A spur wheel in a robot's wrist turns the tool's last shaft with up to 12.3 N m at about 110 rpm, in grease. Its seat on that shaft is 12.03 mm in diameter and 10 mm long, with a 4 × 8 mm key; its mate has module 1, 34 teeth, shift −0.3 and a 10 mm face, 53 mm away. Directly behind the wheel, four M3 screws with 5.5 mm heads hold the shaft's bearing carrier, on a 41 mm circle at 60, 120, 240 and 300°, and they are put in and tightened when the wheel is already on its shaft, which can be turned by hand. The wheel runs in a 77 mm bore with 11.5 mm between carrier and cover. Yearly need: 2,000.

At 53 mm from a 34-tooth mate of module 1, the wheel has 72 teeth. Its shift of +0.3 balances the mate's −0.3, and the tips reach 74.6 mm, inside the 77 mm bore. The face matches the mate's 10 mm.

The screws behind it set the main feature: six 8 mm holes right through, on the same 41 mm circle and 60° apart. A small turn of the shaft brings four of them over the four screws at once, and the 5.5 mm heads pass through. The holes leave 10.5 mm of steel below the tooth roots, ample for a tooth force of 12.3 / 0.036 = 340 N.

The wheel is turned from a 16MnCr5 slug, broached, drilled, hobbed and case-hardened. The bore is then ground to 12.00 mm. At nominal size the 0.03 mm press fit carries about 70 N m, so the key is a reserve.

CAD program (CadQuery, mm):

```python
"""Turn wheel."""

import math
import cadquery as cq


def polar(r, angle):
    return r * math.cos(math.radians(angle)), r * math.sin(math.radians(angle))


BACKLASH = 0.04  # off each tooth, for growth and run-out in the quench; shims and eccentrics take out what is left at the tightest spot
KEY_DEPTH = 1.8  # DIN 6885: in the hub
MODULE, TEETH, SHIFT = 1, 72, 0.3
START, END = 44, 54
FLANGE_PINION_TEETH = 15
KEY_WIDTH, SHAFT = 4, 12
TRUNNION_CIRCLE = 41
EDGE = 0.3


def flank(module, teeth, shift, thin):
    """An involute flank of 20 degrees from root to tip: (radius, degrees from the tooth's middle)."""
    angle, pitch = math.radians(20), module * teeth / 2
    base, root, tip = pitch * math.cos(angle), pitch + module * (shift - 1.25), pitch + module * (shift + 1)
    half = (math.pi / 2 + 2 * shift * math.tan(angle) - thin) / teeth + math.tan(angle) - angle
    low, high = (math.sqrt(max(r / base, 1.0005) ** 2 - 1) for r in (root + 0.1 * module, tip))
    rolls = [math.sqrt(low ** 2 + (high ** 2 - low ** 2) * f) for f in (0, 0.35, 1)]
    points = [(base * math.hypot(1, t), math.degrees(half - t + math.atan(t))) for t in rolls]
    return [(root, points[0][1] + math.degrees(0.04 * module / root))] + points[1:]


# spur teeth
side, step = flank(MODULE, TEETH, SHIFT, BACKLASH / MODULE), 360 / TEETH
outline = cq.Workplane("XY", origin=(0, 0, START))
for k in range(TEETH):
    up, down = ([polar(r, k * step + hand * a) for r, a in side] for hand in (-1, 1))
    outline = outline.lineTo(*up[0]) if k else outline.moveTo(*up[0])
    outline = outline.threePointArc(up[1], up[2]).lineTo(*down[2]).threePointArc(down[1], down[0])
wheel = outline.close().extrude(END - START)

# bore, with a chamfer at both ends
wheel = wheel.faces(">Z").workplane(origin=(0, 0, END)).hole(SHAFT)
reach = SHAFT / 2 + 1
wheel = (
    wheel.faces("<Z or >Z")
    .edges(cq.selectors.BoxSelector((-reach, -reach, START - 1), (reach, reach, END + 1), boundingbox=True))
    .chamfer(EDGE)
)

# keyway
keyway = cq.Workplane("XY", origin=(0, 0, START - 1)).box(
    SHAFT / 2 + KEY_DEPTH, KEY_WIDTH, END - START + 2, centered=(False, True, False)
)
wheel = wheel.cut(keyway)

# ways to the trunnion's screws
wheel = (
    wheel.faces(">Z")
    .workplane(origin=(0, 0, END))
    .polarArray(TRUNNION_CIRCLE / 2, -180 / FLANGE_PINION_TEETH, 360, 6)
    .hole(8)
)

result = wheel
```
